Background: two upright walls form the sides of a robot's backbone and carry its wheel suspension. Lengths are from the middle axle, heights from the backbone's underside.

- Axles at -500, 0 and 500 mm.
- Bottom sheet, 3 mm, bent 4 mm inside. Its outer face runs through (-743, 228), (-743, 153), (-600, 0), (738, 0), (881, 153) and (881, 228). Its tabs, 20 mm wide, reach through the wall at -250 and 250 mm.
- The floor sheet, 1.9 mm, meets the wall's outer face. Its underside is at 220 mm and rises over each axle to 323 mm, 152 mm wide at the top and 325 mm at the foot.
- Suspension lugs, 4.76 mm thick, stand 100.4 mm either side of each axle, with pivots at 56.7 and 202.7 mm. Damper lugs stand 14.6 mm either side, near 288 mm.
- Bars 30 × 8 mm cross at -655, -455, -143, 321, 631 and 831 mm, tops at 208 mm.
- Posts of 30 mm square tube stand on the bottom sheet at -325 and 402 mm, welded to the wall's inner face.
- A suspension lug pulls with up to 4.8 kN.
- 120 a year, outdoors.

Twelve lugs and six bars have to land in the right place on this wall, so I let the wall be the welding jig. It is a flat laser-cut plate of 3 mm S235, and the cut sets every position.

Each suspension lug gets two slots and each damper lug one, 4.96 × 20.2 mm. That is 0.2 mm over the lug's thickness and a 20 mm tab. The tabs pass through the wall and can be welded inside too, so an outward pull doesn't hang on the outer weld alone. One lug is the exception: the post at 402 mm covers both tabs of the suspension lug at 399.6 mm. Its outer weld is enough. Counted over only 40 mm, 3 mm fillets on both its faces have 2 × 40 × 2.1 = 170 mm² of throat, and 4.8 kN puts 28 MPa on that. The bars have slots of 30.2 × 8.2 mm, and two notches in the lower edge take tabs of the bottom sheet.

The lower outline follows the bottom sheet's outer face, with 7 mm radii where that sheet bends. The upper edge follows the floor and its arches 8 mm above their underside. That leaves 6 mm standing above the floor sheet on the level stretches, and 3 mm on the slopes, for a fillet weld.

All features go straight through, so one flat part serves both sides.

The part in build123d (millimetres):

```python
"""Tub wall. x runs from nose to tail, with the middle axle at -75; y runs up, with the backbone's underside at 172."""

from math import radians, sin, tan
from build123d import *

SKIN = 1.9
PLATE = 3.04
LUG = 4.76
PLATE_BEND = 4
NOSE_Y = -820
TAIL_Y = 808
FLOOR_Z = 392
ARCH_Z = 495
AXLE_PITCH, MIDDLE_AXLE_Y = 500, -75
AXLES_Y = [MIDDLE_AXLE_Y + k * AXLE_PITCH for k in (-1, 0, 1)]
BAYS_Y = [y + AXLE_PITCH / 2 for y in AXLES_Y]
ARCH_TOP, ARCH_SLOPE = 152, 50
ARCH_FOOT = ARCH_TOP + 2 * (ARCH_Z - FLOOR_Z) / tan(radians(ARCH_SLOPE))
TUB_Z = 172
TUB_LIP = 8
TAB, TAB_PLAY, DAMPER_TAB_Z = 20, 0.2, 460  # tabs and slots locate the belly, the lugs and the bars in the walls
SKID_KNEE = 324
SKID_SLOPE = 47
BAR_WIDTH = 30
BAR_THICK = 8
BAR_TOP = 380
HATCH_Y = 14
WHEEL_Z = 190
UPRIGHT_SPAN = 146
ARM_LENGTH = 246
ARM_DROP = 27
LUG_SPAN = 196
DAMPER_SPAN = 24.4
OUTER_PIVOTS_Z = (WHEEL_Z - UPRIGHT_SPAN / 2, WHEEL_Z + UPRIGHT_SPAN / 2)
INNER_PIVOTS_Z = [z + ARM_LENGTH * sin(radians(ARM_DROP)) for z in OUTER_PIVOTS_Z]
BATTERY_BARS = 464
TRAY_BARS = 200
POWER_TRAY_Y = -630
CONTROL_TRAY_Y = 656
SIDES = (1, -1)


def pair(width, x=0, y=0):
    return [(x + i * width / 2, y) for i in SIDES]


BARS_Y = [y + s * pitch / 2 for y, pitch in ((POWER_TRAY_Y, TRAY_BARS), (HATCH_Y, BATTERY_BARS), (CONTROL_TRAY_Y, TRAY_BARS)) for s in (-1, 1)]


def belly_profile():
    front, back = NOSE_Y + SKIN, TAIL_Y - SKIN
    knee = SKID_KNEE + PLATE * tan(radians(45 - SKID_SLOPE / 2))
    run = (knee - TUB_Z) / tan(radians(SKID_SLOPE))
    return [(front, FLOOR_Z + TUB_LIP), (front, knee), (front + run, TUB_Z), (back - run, TUB_Z), (back, knee), (back, FLOOR_Z + TUB_LIP)]


def arches(rise=0):
    """The underside of the floor from nose to tail, or a line that much above it."""
    return [(y + dy, z + rise) for y in AXLES_Y for dy, z in ((-ARCH_FOOT / 2, FLOOR_Z), (-ARCH_TOP / 2, ARCH_Z), (ARCH_TOP / 2, ARCH_Z), (ARCH_FOOT / 2, FLOOR_Z))]


lug_tabs = [*((LUG_SPAN, z) for z in INNER_PIVOTS_Z), (DAMPER_SPAN, DAMPER_TAB_Z)]
with BuildPart() as part:
    with BuildSketch() as wall:
        Polygon(*belly_profile(), *reversed(arches(TUB_LIP)), align=None)
        fillet(wall.vertices().filter_by_position(Axis.Y, 0, FLOOR_Z), PLATE_BEND + PLATE)
        with Locations(*(p for y in AXLES_Y for span, z in lug_tabs for p in pair(span + LUG, y, z))):
            Rectangle(LUG + TAB_PLAY, TAB + TAB_PLAY, mode=Mode.SUBTRACT)
        with Locations(*((y, BAR_TOP - BAR_THICK / 2) for y in BARS_Y)):
            Rectangle(BAR_WIDTH + TAB_PLAY, BAR_THICK + TAB_PLAY, mode=Mode.SUBTRACT)
        with Locations(*((y, TUB_Z) for y in BAYS_Y[:2])):
            Rectangle(TAB + TAB_PLAY, 2 * PLATE, mode=Mode.SUBTRACT)
    extrude(amount=PLATE)

result = part.part
```
